Fixed base of a six-axis arm; it also houses the incoming cables. Datum: turning axis at the pedestal's face, x forward, z up.
- Pedestal: M20 threads at (±152, ±180); 10 mm pins, 12 high, at ±(136, 161).
- Reducer's fixed face, z 225: spigot 176, nine M12 on 142, oil outlet at radius 58, 20 degrees from x. Its case turns above z 230, 208 across, and above z 245, 250 across; the case's screw heads hang down to z 235, within 246 across.
- Pressed-in sleeve, 60 mm, up from z 200; cable tube flange under it, four M5 on 84.
- Column turns above z 308; within radius 150 parts of it hang down to z 267.
- Stop plate at z 285 on two 16 mm shoulder screws, M12, radius 171, ±40 degrees.
- Rear connector plate, x -271: M5 at y ±131, z 32, 122, 252.
- Bottom plate 372 across: twelve M5 on 352.
- Zeroing block at (-222, 12), z 269.
- Earth: M6 on the left at x -240, z 47, for a strap to the pedestal's thread at (-240, 215); M6 under the deck at (-80, 0) for the wires from the connector plate and to the column.
- Peak loads: 4.2 kN m overturning, 2.45 kN m twist. IP65. 200 a year.

One hollow piece has to join a round reducer to a rectangular bolt pattern and a flat connector face. Cast iron does this stiffly and cheaply. It is sand cast upright on one core, then machined from below, above and behind, with a few holes from the front and left.

The body is a drum of 207 mm radius, 202 at the top, with a wall of about 12 mm that thins to 9 at the rim. A deck 25 mm thick under the reducer's face closes the cable room. Each of the nine M12 screws must hold 2,450 / (9 x 0.071) = 3.8 kN by friction; a preload of 43 kN at 0.15 gives 6.5. Four lugs take the foot bolts. Over a corner, one bolt and its opposite, 0.471 m apart, see 4,200 / 0.471 = 8.9 kN each.

The drum ends at z 305, 3 mm under the column. Water that enters there runs off the deck through two drilled holes. The reducer's oil drains through a drilled rib of the deck to an M16 plug in front, so it can be changed with the robot standing. Ribs inside the drum carry the stop screws, whose 16 mm seats take the side load off the threads.

The part in build123d (millimetres):

```python
"""Base."""

import functools
import math
from collections import namedtuple
from build123d import *

Cut = namedtuple("Cut", "name kind side top floor d spots cored lead", defaults=([(0, 0)], 0, 0))
Reducer = namedtuple("Reducer", "od pilot hub flange length pcd screws thread bore out_spots out_thread ratio size", defaults=(0,))


def polar(radius, angle, centre=(0, 0)):
    return (centre[0] + radius * math.cos(math.radians(angle)), centre[1] + radius * math.sin(math.radians(angle)))


def ring(pcd, count, start=0, centre=(0, 0)):
    return [polar(pcd / 2, start + 360 * k / count, centre) for k in range(count)]


def corners(u, v, centre=(0, 0)):
    return [(centre[0] + a * u, centre[1] + b * v) for a, b in ((1, 1), (-1, 1), (-1, -1), (1, -1))]


def shifted(spots, centre):
    return [(u + centre[0], v + centre[1]) for u, v in spots]


PITCH = {3: 0.5, 4: 0.7, 5: 0.8, 6: 1, 8: 1.25, 10: 1.5, 12: 1.75, 16: 2, 20: 2.5, 36: 1.5}
CLEAR = {3: 3.4, 4: 4.5, 5: 5.5, 6: 6.6, 8: 9, 10: 11, 12: 13.5, 16: 17.5, 20: 22}
DRILL_POINT, LONG_DRILL_POINT = 140, 118
TAP_RUNOUT = 3  # pitches drilled beyond a thread
IRON_PIN_PRESS = 0.012
STOCK = 3  # on machined faces of castings
DRAFT = 1.5
LEAD_IN = 0.5
REDUCER_1 = Reducer(250, 210, 176, (20, 42), 72, 230, 12, 10, 72, ring(142, 9), 12, 36.75)
DRAG_LEVEL, DRAG_THICK, DRAG_R, DRAG_WIDE = 285, 15, 171, 36
DRAG_SCREW_ANGLE = 40
STOP_SCREW_D, STOP_SCREW_LONG, STOP_SCREW_PLAY = 16, 30, 0.5  # ISO 7379
BASE_PARTING, DRUM_R, DRUM_TOP, DRUM_WALL = 15, 207, 305, 11
PLINTH_R, PLINTH_TOP = 212, 46
FOOT_BOLTS, FOOT_WIDE, FOOT_TOP = corners(152, 180), 68, 32
FOOT_ANGLE = math.degrees(math.atan2(*FOOT_BOLTS[0][::-1]))
FOOT_PINS = [polar(211, FOOT_ANGLE), polar(211, FOOT_ANGLE + 180)]
DECK_UNDER, DECK = 200, 225
BOX_FACE, BOX_HALF, BOX_TOP, BOX_EDGE = -271, 148, 268, 14
WINDOW_HALF, WINDOW_LOW, WINDOW_HIGH = 120, 36, 251
PLATE_SCREWS = [(y, z) for y in (-131, 131) for z in (32, 122, 252)]
GAUGE_AT = (-222, 12)
GAUGE_FLOOR = BOX_TOP + 1
TUBE_OD = 60
TUBE_SCREWS = ring(84, 4, 45)
BOTTOM_FACE = 7
BOTTOM_D = 372
BOTTOM_HOLE = 328
BOTTOM_SCREWS = ring(352, 12, 15)
PEDESTAL_EARTH = Cut("earth thread", "tap", "+Z", 0, -12, 6, [(-240, 215)])
DECK_HOLES = Cut("carrier screw holes", "drill", "-Z", DECK_UNDER, DECK, CLEAR[12], REDUCER_1.out_spots)
TUBE_THREADS = Cut("cable tube threads", "tap", "-Z", DECK_UNDER, DECK_UNDER + 12, 5, TUBE_SCREWS)
BOTTOM_THREADS = Cut("bottom plate threads", "tap", "-Z", BOTTOM_FACE, BOTTOM_FACE + 11, 5, BOTTOM_SCREWS)
PLATE_THREADS = Cut("connector plate threads", "tap", "-X", BOX_FACE, BOX_FACE + 12, 5, PLATE_SCREWS)
BLOCK_THREADS = Cut("gauge block threads", "tap", "+Z", GAUGE_FLOOR, GAUGE_FLOOR - 10, 5, shifted([(0, -19), (0, 0)], GAUGE_AT))
BLOCK_PIN_D, BLOCK_PIN_LONG = 5, 16
BLOCK_PINS = Cut("gauge block pin holes", "ream", "+Z", GAUGE_FLOOR, GAUGE_FLOOR - BLOCK_PIN_LONG / 2, BLOCK_PIN_D - IRON_PIN_PRESS, shifted([(0, -9.5), (0, 19)], GAUGE_AT))
BLOCK_PADS = BLOCK_THREADS.spots + BLOCK_PINS.spots
DECK_THREADS = Cut("fixture threads", "tap", "+Z", DECK - 4, DECK_UNDER, 8, ring(310, 6))  # plugged after machining
DRAIN_HOLES = [Cut("drain hole", "drill", side, DRUM_R, DRUM_R - 22, 8, [(0, DECK + 0.5)]) for side in ("+X", "+Y")]  # from the deck to the outside
DUCT_ANGLE, DUCT_START, DUCT_LEVEL, DUCT_RIB = 20, 58, (DECK_UNDER + DECK) / 2, 28
DUCT_SIDE = Rot(0, 0, DUCT_ANGLE)
OIL_WELL = Cut("oil well", "drill", "+Z", DECK, DUCT_LEVEL, 8, [polar(DUCT_START, DUCT_ANGLE)])
BASE_OIL = Cut("A1 drain", "tap", "+X", DRUM_R - 3, DRUM_R - 20, 16, [(0, DUCT_LEVEL)])
OIL_DUCT = Cut("oil duct", "drill", "+X", BASE_OIL.top, DUCT_START - OIL_WELL.d / 2 - 2, BASE_OIL.d - PITCH[BASE_OIL.d], BASE_OIL.spots)
DECK_EARTH = Cut("earth thread", "tap", "-Z", DECK_UNDER, DECK_UNDER + 12, 6, [(-80, 0)])
BASE_EARTH = Cut("strap thread", "tap", "+Y", BOX_HALF - 2, BOX_HALF - 14, 6, [(PEDESTAL_EARTH.spots[0][0], 47)])
STRAP_SEAT, STRAP_SEAT_TOP, STRAP_SEAT_R = (BASE_EARTH.spots[0][0] - 18, BASE_EARTH.spots[0][0] + 18), 56, 10  # a milled flat under the earth strap's ring terminal
DRAG_SCREWS = [polar(DRAG_R, s * DRAG_SCREW_ANGLE) for s in (-1, 1)]
STOP_SCREW_SEATS = Cut("stop screw seats", "seat", "+Z", DRAG_LEVEL, DRAG_LEVEL + DRAG_THICK + STOP_SCREW_PLAY - STOP_SCREW_LONG, STOP_SCREW_D, DRAG_SCREWS)
BASE_CUTS = [
    *[Cut("foot", "skim", "-Z", -STOCK, 0, 0, [(0.5 * x, 0.58 * y), (1.28 * x, 1.23 * y)]) for x, y in FOOT_BOLTS],
    Cut("deck underside", "pocket", "-Z", DECK_UNDER - STOCK, DECK_UNDER, 186, cored=50),
    Cut("cable tube bore", "seat", "-Z", DECK_UNDER, DECK + 1, TUBE_OD, cored=50),
    Cut("foot bolt holes", "drill", "-Z", 0, FOOT_TOP + STOCK, CLEAR[20], FOOT_BOLTS),
    Cut("locating holes", "drill", "-Z", 0, 14, 10.2, FOOT_PINS),
    Cut("bottom plate seat", "pocket", "-Z", -STOCK, BOTTOM_FACE, BOTTOM_D + 8, cored=BOTTOM_HOLE - 4),
    DECK_HOLES, TUBE_THREADS, BOTTOM_THREADS, DECK_EARTH,
    Cut("deck face", "pocket", "+Z", DECK + 3 + STOCK, DECK + 3, REDUCER_1.pilot + 6, cored=50),
    Cut("reducer 1 seat", "seat", "+Z", DECK + 3, DECK, REDUCER_1.hub, cored=50), OIL_WELL,
    Cut("drag stop pads", "pocket", "+Z", DRAG_LEVEL + STOCK, DRAG_LEVEL, DRAG_WIDE + 2, DRAG_SCREWS),
    STOP_SCREW_SEATS, Cut("stop screw threads", "tap", "+Z", STOP_SCREW_SEATS.floor, STOP_SCREW_SEATS.floor - 21, 12, DRAG_SCREWS),
    Cut("connector face", "skim", "-X", BOX_FACE - STOCK, BOX_FACE, 0, [(-BOX_HALF - 2, 10), (BOX_HALF + 2, BOX_TOP + 2)]),
    PLATE_THREADS,
    Cut("gauge block pads", "pocket", "+Z", GAUGE_FLOOR + 2, GAUGE_FLOOR, 20, BLOCK_PADS),
    BLOCK_THREADS, BLOCK_PINS,
]
UP = (Align.CENTER, Align.CENTER, Align.MIN)
CUT = Mode.SUBTRACT


def facing(side, level=0, spot=(0, 0)):
    """The plane at that level and spot whose normal is the side, such as "-Y"."""
    k = "XYZ".index(side[1])
    origin, normal = list(spot), [0, 0, 0]
    origin.insert(k, level)
    normal[k] = 1 if side[0] == "+" else -1
    return Plane(origin, x_dir=(0, 1, 0) if k == 0 else (1, 0, 0), z_dir=normal)


def outline(points, plane=Plane.XY):
    """A sketch through corners (u, v) or (u, v, radius)."""
    area = sum(a[0] * b[1] - a[1] * b[0] for a, b in zip(points, [*points[1:], points[0]]))
    with BuildSketch() as sketch:
        with BuildLine():
            Polyline([p[:2] for p in (points if area > 0 else points[::-1])], close=True)
        make_face()
        for u, v, radius in (p for p in points if len(p) > 2):
            fillet(sketch.vertices().sort_by_distance((u, v, 0))[0], radius)
    return plane * sketch.face()


def both_sides(half):
    """An outline that is symmetric about its first axis."""
    return [*half, *[(p[0], -p[1], *p[2:]) for p in reversed(half)]]


def revolved(profile, side="+Z", spot=(0, 0), mode=Mode.ADD):
    """Revolves corners (radius, level[, corner radius]) about the axis through the spot."""
    at = facing(side, 0, spot)
    revolve(outline(profile, Plane(at.origin, x_dir=at.x_dir, z_dir=-at.y_dir)), Axis(at.origin, at.z_dir), mode=mode)


def rod(d, start, end, spots=((0, 0),), axis="Z", mode=Mode.ADD):
    """Cylinders between two levels along an axis."""
    with Locations(*[facing("+" + axis, min(start, end), s).location for s in spots]):
        Cylinder(d / 2, abs(end - start), align=UP, mode=mode)


def block(x, y, z, radius=0, axis="Z", mode=Mode.ADD):
    """A box between limits, its edges along the axis rounded."""
    spans = [sorted(x), sorted(y), sorted(z)]
    low, high = spans.pop("XYZ".index(axis))
    (u0, u1), (v0, v1) = spans
    points = [(u, v, radius) if radius else (u, v) for u, v in ((u0, v0), (u1, v0), (u1, v1), (u0, v1))]
    extrude(outline(points, facing("-Y", high) if axis == "Y" else facing("+" + axis, low)), high - low, mode=mode)


def drafted(face, plane, above, below=0, edge=0):
    """A cast block on a sketch in the parting plane, with draft to both sides and rounded far edges."""
    with BuildPart() as lump:
        for height in (below, above):
            if height:
                if lump.part:
                    mirror(about=Plane.XY, mode=Mode.REPLACE)
                extrude(face, height, dir=(0, 0, 1), taper=DRAFT)
                if edge:
                    fillet(lump.faces().sort_by(Axis.Z)[-1].edges(), edge)
    return plane * lump.part


def drill_size(cut):
    """Diameter and full depth of the hole that is drilled for a feature."""
    depth = abs(cut.top - cut.floor)
    if cut.kind == "tap":
        return round(cut.d - PITCH[cut.d], 2), depth + TAP_RUNOUT * PITCH[cut.d]
    return (round(cut.d) - 0.25 if cut.d > 13 else round(cut.d - 0.2, 1), depth + 1) if cut.kind == "ream" else (cut.d, depth)


def machine(cuts, places=(Location(),), tip=DRILL_POINT):
    """Takes machined features off the part that is being built; round ones may lie in slanted places."""
    holes = []
    for cut in cuts:
        depth, r = abs(cut.top - cut.floor), cut.d / 2
        if cut.kind == "skim":
            spans = list(zip(*cut.spots))
            spans.insert("XYZ".index(cut.side[1]), (cut.floor, cut.top + (1 if cut.side[0] == "+" else -1)))
            block(*spans, mode=CUT)
            continue
        if cut.kind == "spigot":
            profile = [(r - LEAD_IN, 0), (r, -LEAD_IN), (r, -depth), (cut.cored / 2, -depth), (cut.cored / 2, 0)]
        elif cut.kind == "pocket":
            profile = [(0, 0), (r, 0), (r, -depth), (0, -depth)]
        elif cut.kind == "seat":
            lead = cut.lead or LEAD_IN
            profile = [(0, 0), (r + lead, 0), (r, -lead), (r, -depth), (0, -depth)]
        else:
            d, full = drill_size(cut)
            step = [(r, -depth), (d / 2, -depth)] if d < cut.d else []
            profile = [(0, 0), (r, 0), *step, (d / 2, -full), (0, -full - d / 2 / math.tan(math.radians(tip / 2)))]
        cutter = Solid.revolve(outline(profile, Plane.XZ), 360, Axis.Z)
        placed = [place * facing(cut.side, cut.top, s).location * cutter for place in places for s in cut.spots]
        if cut.kind in ("drill", "ream", "tap"):
            holes += placed
        else:
            add(placed, mode=CUT)
    if holes:
        add(holes, mode=CUT)


@functools.cache
def base_outside():
    top_r = DRUM_R - 5
    with BuildPart() as base:
        box = drafted(outline(corners(90, BOX_HALF, (-200, 0))), Plane.XY.offset(BASE_PARTING), BOX_TOP - BASE_PARTING)
        add(box.fillet(BOX_EDGE, box.edges().group_by(Axis.Z)[-1].filter_by(Axis.X)))
        block((-300, BOX_FACE - STOCK), (-160, 160), (0, DRUM_TOP), mode=CUT)
        rod(2 * top_r - 8, 0, DRUM_TOP, mode=CUT)
        ledge, boss = DRUM_R - DRUM_WALL, DECK + 3 + STOCK
        revolved([(0, BOTTOM_FACE - STOCK), (ledge - 0.5, BOTTOM_FACE - STOCK), (ledge, BASE_PARTING), (PLINTH_R, BASE_PARTING), (PLINTH_R - 1, PLINTH_TOP, 3),
                  (DRUM_R, PLINTH_TOP + 3, 3), (top_r, DRUM_TOP, 2), (top_r - 9, DRUM_TOP, 2), (top_r - 12, DECK - 4, 8), (104, DECK - 4, 4), (100, boss, 3), (0, boss)])
        for x, y in DRAG_SCREWS:
            rib = outline(both_sides([(DRAG_R - 22, 22, 18), (top_r - 4, 22)]))
            add(drafted(rib, Plane((0, 0, DECK - 6), x_dir=(x, y, 0), z_dir=(0, 0, 1)), DRAG_LEVEL - DECK + 2))
            revolved([(0, DRAG_LEVEL - 6), (17, DRAG_LEVEL - 6), (16.5, DRAG_LEVEL + STOCK), (0, DRAG_LEVEL + STOCK)], spot=(x, y))
        duct = outline(both_sides([(96, DUCT_RIB / 2), (top_r - 4, DUCT_RIB / 2)]))
        add(DUCT_SIDE * drafted(duct, Plane.XY.offset(DUCT_LEVEL), DUCT_RIB / 2, edge=4))
        for spot in BLOCK_PADS:
            revolved([(0, BOX_TOP - 2), (9.2, BOX_TOP - 2), (8.5, GAUGE_FLOOR + 2), (0, GAUGE_FLOOR + 2)], spot=spot)
        for x, y in FOOT_BOLTS:
            reach, half = math.hypot(x, y) + FOOT_WIDE / 2, FOOT_WIDE / 2
            lug = outline(both_sides([(188, half + 14, 6), (reach, half - 3, half - 5)]))
            parting = Plane((0, 0, BASE_PARTING), x_dir=(x, y, 0), z_dir=(0, 0, 1))
            add(drafted(lug, parting, FOOT_TOP - BASE_PARTING, BASE_PARTING + STOCK, 2.5))
    return base.part


@functools.cache
def base_room():
    """The room under the deck, and the way to the connector plate."""
    r, roof = DRUM_R - DRUM_WALL, DECK_UNDER + 5
    with BuildPart() as room:
        block((BOX_FACE - 10, -120), (-WINDOW_HALF, WINDOW_HALF), (WINDOW_LOW, WINDOW_HIGH), 12, "X")
        rod(2 * DRUM_R - 8, roof - 16, DRUM_TOP, mode=CUT)
        revolved([(0, -10), (BOTTOM_HOLE / 2 - 1, -10), (BOTTOM_HOLE / 2, BOTTOM_FACE + 17, 4), (r, BOTTOM_FACE + 20, 4), (r - 4, roof, 10), (96, roof, 4),
                  (90, DECK_UNDER - STOCK, 3), (26, DECK_UNDER - STOCK), (26, DECK + 10), (0, DECK + 10)])
        duct = outline(both_sides([(80, DUCT_RIB / 2), (DRUM_R, DUCT_RIB / 2)]))
        add(DUCT_SIDE * drafted(duct, facing("-Z", DUCT_LEVEL), DUCT_RIB / 2, edge=4), mode=CUT)
    return room.part


with BuildPart() as base:
    add(base_outside())
    add(base_room(), mode=CUT)
    block(STRAP_SEAT, (BASE_EARTH.top, BASE_EARTH.top + 3 * STRAP_SEAT_R), (0, STRAP_SEAT_TOP), STRAP_SEAT_R, mode=CUT)
    machine([*BASE_CUTS, DECK_THREADS, *DRAIN_HOLES, BASE_EARTH])
    machine([OIL_DUCT], [DUCT_SIDE], LONG_DRILL_POINT)
    machine([BASE_OIL], [DUCT_SIDE])

result = base.part
```
